Carry the pump of a spraying drone below its frame, on a plate that also closes a tray of 168 x 170 mm. Positions are to the right of the centre line, as you stand before the drone and face its nose, and forward of the brace screws. Supports take M4 screws at (±16, 0), (±70, 30) and (±70, -10). The tray, centred at (0, -26), is held at (±70, 42) and (±70, -22) by screws that pass into the supports, and at (±70, -94) by the plate alone. The pump, 0.4 kg, hangs on rubber mounts made for 12 mm holes in a 1.5 mm panel, at (-44, 40), (-44, -22), (8, 40) and (8, -22). Its 16 mm outlet rises at (42, -1), and leads pass a grommet for a 14 mm hole at (-26, -25). The tank comes down to 5 mm above the rear edge. We make 300 a year.

The rubber mounts and the grommet want a 1.5 mm panel, so that fixes the sheet. I take 5052, cut by laser and anodised; the outline follows the tray, with 16 mm corners.

A plain 1.5 mm sheet is limp along its front edge, near the pump's front feet. There I turn up a lip 12 mm high and 120 mm long. It ends short of the side supports. At the rear no lip is possible, since the tank leaves only 5 mm, so that edge stays flat and leans on the tray below it for stiffness.

Six plain 4.5 mm holes let the support screws through, and four more let the tray's front screws pass into the supports. Only the two rear tray screws need threads in the plate, and they get clinch nuts. The pump's outlet has a 20 mm hole, 2 mm clear all round, so that the pump can move on its mounts without touching the plate.

The model, in CadQuery:

```python
"""Pump plate, with its underside on z = 0. The drone's nose points to -y, x runs to the right as you face the nose, and the brace screws lie at y = -261."""

import cadquery as cq

PLATE_T = 1.5
SMALL_WAY = 14
CLINCH_HOLE = 5.4
SHEET_R = 2
PLATE_LIP = (60, 12)
TRUSS_NUT, TRUSS_SCREW_X, TRUSS_SCREWS_Y = (67.5, -261), 70, (-291, -251)
VEE_SCREW_X = 16
MOUNT = (12, 15, 3)
TRAY = (168, 170, 60)
TRAY_Y = -235
TRAY_SCREWS = [(x, TRAY_Y + y) for y in (-68, -4, 68) for x in (-TRUSS_SCREW_X, TRUSS_SCREW_X)]
PUMP_AT = (0, -270)
PUMP_FEET = [(x, y) for x in (-44, 8) for y in (-31, 31)]
PUMP_OUTLET = (42, 10)
PUMP_LEAD_AT = (-26, -236)


def flange(x, y, way, height, thickness, radius):
    """A flange between limits of x, bent up from a sheet that lies on z = 0; its outside stands at y, and looks along y times way."""
    root, inside = y - way * (radius + thickness + 1), y - way * thickness
    bend = radius + thickness
    return (
        cq.Workplane("YZ", origin=(min(x), 0, 0))
        .moveTo(root, 0)
        .lineTo(y - way * bend, 0)
        .tangentArcPoint((y, bend), relative=False)
        .lineTo(y, height)
        .lineTo(inside, height)
        .lineTo(inside, bend)
        .tangentArcPoint((inside - way * radius, thickness), relative=False)
        .lineTo(root, thickness)
        .close()
        .extrude(abs(x[1] - x[0]))
    )


PUMP_BOLTS = [(PUMP_AT[0] + x, PUMP_AT[1] + y) for x, y in PUMP_FEET]
RISER_AT = (PUMP_AT[0] + PUMP_OUTLET[0], PUMP_AT[1] + PUMP_OUTLET[1])
TRUSS_SCREWS = [(x, y) for x in (-TRUSS_SCREW_X, TRUSS_SCREW_X) for y in TRUSS_SCREWS_Y]
VEE_SCREWS = [(x, TRUSS_NUT[1]) for x in (-VEE_SCREW_X, VEE_SCREW_X)]
FLANGE_Y = TRAY_Y - TRAY[1] / 2 - SHEET_R - PLATE_T - 1


def make_pump_plate():
    plate = (
        cq.Workplane("XY", origin=(0, TRAY_Y, 0))
        .rect(TRAY[0], TRAY[1])
        .extrude(PLATE_T)
        .edges("|Z")
        .fillet(16)
    )
    plate = (
        plate.faces(">Z")
        .workplane(origin=(0, 0, PLATE_T))
        .pushPoints(TRUSS_SCREWS + VEE_SCREWS + TRAY_SCREWS[:4])
        .hole(4.5)
        .pushPoints(PUMP_BOLTS)
        .hole(MOUNT[0])
        .pushPoints(TRAY_SCREWS[4:])
        .hole(CLINCH_HOLE)
        .pushPoints([RISER_AT])
        .hole(20)
        .pushPoints([PUMP_LEAD_AT])
        .hole(SMALL_WAY)
    )
    return plate.union(flange((-PLATE_LIP[0], PLATE_LIP[0]), FLANGE_Y, -1, PLATE_LIP[1], PLATE_T, SHEET_R))


result = make_pump_plate()
```
